Design the end block of a spring-balanced arm. It stays upright while two links raise and lower it, and it holds the swivelling post that carries the tool. 120 a year.

Datum is midway between the two link pivots, x forward. The pivots are level, at heights of plus and minus 38 mm. The link ends are 78 mm wide over their bush flanges. Each pivot has two 10 mm pins, one from each side, with a 28 mm flange and two M4 screws 10 mm either side of the pin. Pins and screw heads stand 4.7 mm proud, inside a cover 108 mm wide. A screw head sweeps a 17 mm radius round the lower pivot.

The post's axis is vertical at x = 50. It runs in two flanged bushes with an 18 mm seat, 16 mm long. The tool's 157 N puts 55 N m on them. A spring pulls back on the lower pins with up to 2.7 kN.

Also needed: two M4 holes on top at (26, 21) and (44, 31), two M5 underneath at (32, ±22), and two M5 on the right flank at heights of -28 and +18.

Four pivot seats and a long post bore have to stay true to each other, so they belong in one piece. I mill it from 6061-T6 billet. The stresses are modest, and 120 a year do not justify a casting that would need the same bores machined.

Two cheeks straddle the links. Their inner faces are 78.2 mm apart, which leaves 0.1 mm of play a side. Their outer faces are at 48 mm, so flanges and screw heads end at 52.7 mm, inside the cover. The wall between the cheeks starts at x = 20 and clears the sweeping screw head by 3 mm.

The socket is 96 mm high. That puts the bushes' centres 80 mm apart, so 55 N m press each with 0.7 kN, under 3 MPa. Round the bore the nose has a 21 mm radius, 12 mm of wall over the bush.

Straight flanks run from the cheeks to the nose, and the right one gives the flank plate a flat seat. The corners between cheeks and wall have a 6.5 mm radius for the cutter. Each cheek has a 3 mm deep pocket, 26 x 44 mm.

CAD program (FreeCAD, mm):

```python
"""Socket block."""

import math
import FreeCAD as App
import Part
from FreeCAD import Vector

SIDES = (-1, 1)
M4_DEPTH = 12
M5_DEPTH = 14
TETHER_TAP = 11
PIVOT_Z = 38
SOCKET_X = 50
TRUNNION_D = 10
PIVOT_BUSH = (TRUNNION_D, 12, 8, 18, 1)
SPOT_FACE_Y = 38
END_PLAY = 0.1
CHEEK_IN = SPOT_FACE_Y + PIVOT_BUSH[4] + END_PLAY
CHEEK_OUT = 48
CHEEK_R = 16
CORNER_R = 6.5
FRONT_WALL_X = 20
TRUNNION_SCREWS = (-10, 10)
SOCKET_H = 96
SOCKET_R = 21
SOCKET_CORNER_X = 36
SPIGOT_D = 16
SOCKET_POCKET, SOCKET_POCKET_X, SOCKET_POCKET_DEPTH = (26, 44, 6), 15, 3
POST_BUSH = (SPIGOT_D, 18, 16, 24, 1)
INDEX_ANGLE = 120
PIN_BODY_IN = 22
PIN_BODY_OUT = 38
PIN_BODY_SCREW = 10
DOCK_SCREWS = [(-18, 22 * side) for side in SIDES]
TETHER_SCREWS = (-28, 18)


def sin(degrees):
    return math.sin(math.radians(degrees))


def cos(degrees):
    return math.cos(math.radians(degrees))


def loop(turns):
    """The face inside straight runs between turns, each given by its start, middle and end."""
    edges = []
    for (start, middle, end), (after, _, _) in zip(turns, turns[1:] + turns[:1]):
        if start.distanceToPoint(end) > 1e-6:
            edges.append(Part.Arc(start, middle, end).toShape())
        edges.append(Part.LineSegment(end, after).toShape())
    return Part.Face(Part.Wire(edges))


def outline(*corners):
    """A polygon; a corner's third number is its radius."""
    points = [Vector(c[0], c[1], 0) for c in corners]
    turns = []
    for i, corner in enumerate(corners):
        point = points[i]
        if len(corner) == 2:
            turns.append((point, point, point))
            continue
        radius = corner[2]
        back = (points[i - 1] - point).normalize()
        ahead = (points[(i + 1) % len(points)] - point).normalize()
        half_angle = back.getAngle(ahead) / 2
        length = radius / math.tan(half_angle)
        middle = point + (back + ahead).normalize() * (radius / math.sin(half_angle) - radius)
        turns.append((point + back * length, middle, point + ahead * length))
    return loop(turns)


def belt(*wheels):
    """The outline, in the XZ plane, of a belt laid anticlockwise round (x, z, radius): 0 is a sharp corner, a negative radius a hollow one."""
    runs = []
    for (x0, z0, r0), (x1, z1, r1) in zip(wheels, wheels[1:] + wheels[:1]):
        heading = math.degrees(math.atan2(z1 - z0, x1 - x0) - math.asin((r1 - r0) / math.hypot(x1 - x0, z1 - z0)))
        side = Vector(sin(heading), 0, -cos(heading))
        runs.append((Vector(x0, 0, z0) + side * r0, Vector(x1, 0, z1) + side * r1))
    turns = []
    for (x, z, radius), (_, start), (end, _) in zip(wheels, runs[-1:] + runs[:-1], runs):
        middle = centre = Vector(x, 0, z)
        if radius:
            middle = centre + (start + end - centre * 2).normalize() * abs(radius)
        turns.append((start, middle, end))
    return loop(turns)


def both_sides(*half):
    """Corners or wheels below the x axis, from left to right, and their mirror images."""
    return (*half, *((p[0], -p[1], *p[2:]) for p in half[::-1] if p[1]))


def end_block(plan, profile):
    """The solid common to a plan and a side profile, with the four trunnions' seats."""
    height = PIVOT_Z + CHEEK_R + 1
    width = CHEEK_OUT + 1
    block = plan.translated(Vector(0, 0, -height)).extrude(Vector(0, 0, 2 * height))
    block = block.common(profile.translated(Vector(0, -width, 0)).extrude(Vector(0, 2 * width, 0)))
    depth = CHEEK_OUT - CHEEK_IN
    tools = []
    for side in SIDES:
        inward = Vector(0, -side, 0)
        for z in (PIVOT_Z, -PIVOT_Z):
            seat = Vector(0, side * CHEEK_OUT, z)
            tools.append(Part.makeCylinder(TRUNNION_D / 2, depth + 2, seat - inward, inward))
            tools.append(Part.makeCone(TRUNNION_D / 2 + 0.5, TRUNNION_D / 2, 0.5, seat, inward))
            for x in TRUNNION_SCREWS:
                tools.append(Part.makeCylinder(4 / 2, depth + 2, seat - inward + Vector(x, 0, 0), inward))
    return block.cut(tools)


FRONT_CHEEKS = ((FRONT_WALL_X, -CHEEK_IN, CORNER_R), (-CHEEK_R - 1, -CHEEK_IN), (-CHEEK_R - 1, -CHEEK_OUT))
SOCKET_CORNER = (SOCKET_CORNER_X - SOCKET_X, -CHEEK_OUT)
FLANK_ANGLE = math.degrees(math.atan2(SOCKET_CORNER[1], SOCKET_CORNER[0]) + math.acos(SOCKET_R / math.hypot(*SOCKET_CORNER)))
TETHER_SEAT = App.Placement(Vector(SOCKET_X, 0, 0), App.Rotation(Vector(0, 0, 1), FLANK_ANGLE))
PIN_BODY_SEAT = App.Placement(Vector(SOCKET_X, 0, SOCKET_H / 2), App.Rotation(Vector(0, 0, 1), INDEX_ANGLE))
PIN_BODY_SCREWS = [((PIN_BODY_IN + PIN_BODY_OUT) / 2, side * PIN_BODY_SCREW) for side in SIDES]

# The flanks run on to a point on the x axis, which is rounded into the nose
plan = outline(*both_sides(*FRONT_CHEEKS, (SOCKET_CORNER_X, -CHEEK_OUT, 6), (SOCKET_X + SOCKET_R / cos(FLANK_ANGLE), 0, SOCKET_R)))
profile = belt(*both_sides((0, -PIVOT_Z, CHEEK_R), (19.5, -SOCKET_H / 2 - CORNER_R, -CORNER_R), (SOCKET_X + SOCKET_R + 1, -SOCKET_H / 2, 0)))
part = end_block(plan, profile)

tools = []
length, height, radius = SOCKET_POCKET
for side in SIDES:
    y = CHEEK_OUT - SOCKET_POCKET_DEPTH if side > 0 else -CHEEK_OUT
    pocket = Part.makeBox(length, SOCKET_POCKET_DEPTH, height, Vector(SOCKET_POCKET_X - length / 2, y, -height / 2))
    tools.append(pocket.makeFillet(radius, [e for e in pocket.Edges if e.BoundBox.YLength > SOCKET_POCKET_DEPTH / 2]))

tools.append(Part.makeCylinder(POST_BUSH[1] / 2, SOCKET_H + 2, Vector(SOCKET_X, 0, -SOCKET_H / 2 - 1)))
for side in SIDES:
    tools.append(Part.makeCone(POST_BUSH[1] / 2 + 0.5, POST_BUSH[1] / 2, 0.5, Vector(SOCKET_X, 0, side * SOCKET_H / 2), Vector(0, 0, -side)))

for x, y in PIN_BODY_SCREWS:
    tools.append(Part.makeCylinder(4 / 2, M4_DEPTH, PIN_BODY_SEAT.multVec(Vector(x, y, 0)), Vector(0, 0, -1)))
for x, y in DOCK_SCREWS:
    tools.append(Part.makeCylinder(5 / 2, M5_DEPTH, Vector(SOCKET_X + x, y, -SOCKET_H / 2)))
for z in TETHER_SCREWS:
    tools.append(Part.makeCylinder(5 / 2, TETHER_TAP, TETHER_SEAT.multVec(Vector(SOCKET_R, -22, z)), Vector(-cos(FLANK_ANGLE), -sin(FLANK_ANGLE), 0)))

result = part.cut(tools).removeSplitter()
Part.show(result)
```
